In a solder feeder, 1 mm wire is gripped between a driven wheel and a roller, both 14 mm in diameter. The soft wire must be led in from above and out below without buckling. Distances are from the grip, along the wire.
- On each side a lug spans 32 to 40, with a reamed 6.5 mm hole on the wire's line.
- The guide's end must come to within 15 of the grip.
- On the upper side a screw head, 7 mm in diameter, lies beside the wire at 24, with its centre 6.6 off the wire's line.
- Below, a wire sensor with an M5 stud, 4 long, is screwed to the guide's outer end.
- One part for both sides; 600 a year.

Free wire buckles, so the guide's nose runs in to 14 mm from the grip. The screw head leaves 3.1 mm beside the wire's line, so the nose is only 4 mm in diameter, and tapers to 3.2 at its end.

The bore is 1.6 for 9 mm from its mouth, where it has to keep 1 mm wire in line, and 2.4 behind that. A narrow bore along the whole 34 mm would add rubbing and be slow to drill. As made, it is drilled from both ends.

On the lower side the wire's end must find this 1.6 hole after 14 mm of free run. A square edge would leave only 0.3 to spare on each side, and wire still curled from its spool would strike the rim and buckle. So the bore is countersunk at the nose's end to 2.8 at 60°, which gives 0.9 on each side and leaves a rim of 0.2 on the 3.2 end. Wire that leaves the grip in line may then have a curl of 14² / (2 × 0.9) = 109 mm radius; a tighter end is straightened by hand before it is threaded.

A seat of 6.53 is pressed into the 6.5 mm hole until a 10 mm head meets the lug, which sets the depth. The head is 8 long and holds the M5 thread. On the upper guide this thread stays empty, which costs less than a second part.

Free-cutting brass turns cleanly and leaves a smooth bore for the wire.

The part in build123d (millimetres):

```python
"""Wire guide. z = 0 is the head's face that meets the lug, 40 from the grip; the nose points along -z, toward the grip."""

from build123d import *

UP = (0, 0, 1)
RIGHT = (1, 0, 0)
REAR = (0, 1, 0)
CUT = Mode.SUBTRACT
PITCH = {3: 0.5, 4: 0.7, 5: 0.8, 6: 1, 8: 1.25}
CORE = {3: 2.5, 4: 3.3, 5: 4.2, 6: 5, 8: 6.8}


def frame(origin, x_way, z_way):
    return Location(Plane(origin=origin, x_dir=x_way, z_dir=z_way))


GUIDE_SEAT = 6.5
GUIDE_HEAD = 8


def facing(points, way):
    """A place at each point, with its z along way."""
    return [frame(p, REAR if abs(way[0]) > 0.9 else RIGHT, way) for p in points]


def holes(points, way, d, depth):
    """Plain holes in the face that looks along way."""
    with Locations(*facing(points, way)):
        Cylinder(d / 2, depth, align=(Align.CENTER, Align.CENTER, Align.MAX), mode=CUT)


def tapped(points, way, m, depth, blind=True):
    holes(points, way, m, depth)
    if blind:
        holes(points, way, CORE[m], depth + 2 * PITCH[m])


def turned(*profile):
    """Revolves corners (radius, z) about z."""
    with BuildSketch(Plane.XZ, mode=Mode.PRIVATE) as sketch:
        Polygon(*profile, align=None)
    revolve(sketch.sketch, Axis.Z)


seat = GUIDE_SEAT / 2 + 0.015
with BuildPart() as guide:
    # The bore's mouth is countersunk to 2.8 at 60 degrees, to catch the wire's end
    turned((1.4, -26), (1.6, -26), (2, -16), (2, -8), (seat - 0.3, -8), (seat, -7), (seat, 0), (5, 0), (5, GUIDE_HEAD), (1.2, GUIDE_HEAD), (1.2, -16), (0.8, -16), (0.8, -24.96))
    tapped([(0, 0, GUIDE_HEAD)], UP, 5, 5)

result = guide.part
```
